A hand tool passes through a vacuum chamber's lid inside a swivelling ball. Design the ball. Datum: its centre.

- Two PTFE cups of 25.44 mm diameter hold it, touching from 2 to 6 mm above and below centre. An O-ring seals on the equator.
- It swings 20 degrees every way and spins. Openings and edges must never reach the cups.
- A guide screws in from above: M10 × 0.75, spigot 13.5 mm long, its 14 mm shoulder seating at +10.5 mm. Under the shoulder is a 10 mm land, 2 mm long, with a 10 × 1.5 mm O-ring to be squeezed 20 to 25%.
- A 4.75 mm stick runs through.
- From below, a 9 mm tool holder with a flat end comes up against the ball as a stop, no lower than −12 mm.
- Vacuum below, room air above.

The yearly need is 50.

The sealing surface has to be one unbroken polished sphere. So I bore, tap and turn the ball on the end of a 304 bar in one go, then polish and passivate it. Its diameter is 25.4 mm, 0.04 mm under the cups.

Flats close both ends. The top one, at +10.5 mm, seats the guide's shoulder. The bottom one, at −11 mm, is 12.7 mm wide and gives the 9 mm holder a full landing. Their edges lie 34 and 30 degrees from the poles. With 20 degrees of tilt they reach 54 degrees at most, and the cups begin at 62.

From the top, a 12.3 mm counterbore, 2 mm deep, squeezes the guide's O-ring 23%, with a small taper to lead it in. The thread reaches 15 mm deep, so the spigot does not bottom. A 5.5 mm hole goes on through and clears the stick.

The part in CadQuery (millimetres):

```python
"""Pivot ball."""

import cadquery as cq

BALL_D, BALL_TOP, BALL_FOOT, BALL_BORE = 25.4, 10.5, 11, 5.5  # flats from the centre
GLAND_THREAD = 10
LAND_L = 2
GLAND_SEAT_D = 12.3
GLAND_CORE, BALL_TAP_H, BALL_DRILL_H = 9.3, 15, 16.5
GLAND_LEAD_D = 12.9
GLAND_LEAD_H = 0.5

flats = (
    cq.Workplane("XY", origin=(0, 0, -BALL_FOOT))
    .circle(BALL_D)
    .extrude(BALL_FOOT + BALL_TOP)
)
lead = cq.Solid.makeCone(
    GLAND_SEAT_D / 2,
    GLAND_LEAD_D / 2,
    GLAND_LEAD_H,
    pnt=cq.Vector(0, 0, BALL_TOP - GLAND_LEAD_H),
)

ball = (
    cq.Workplane("XY")
    .sphere(BALL_D / 2)
    .intersect(flats)
    .faces(">Z").workplane().hole(BALL_BORE)
    .faces(">Z").workplane().hole(GLAND_CORE, BALL_DRILL_H)
    .faces(">Z").workplane().hole(GLAND_THREAD, BALL_TAP_H)
    .faces(">Z").workplane().hole(GLAND_SEAT_D, LAND_L)
    .cut(lead)
)

result = ball
```
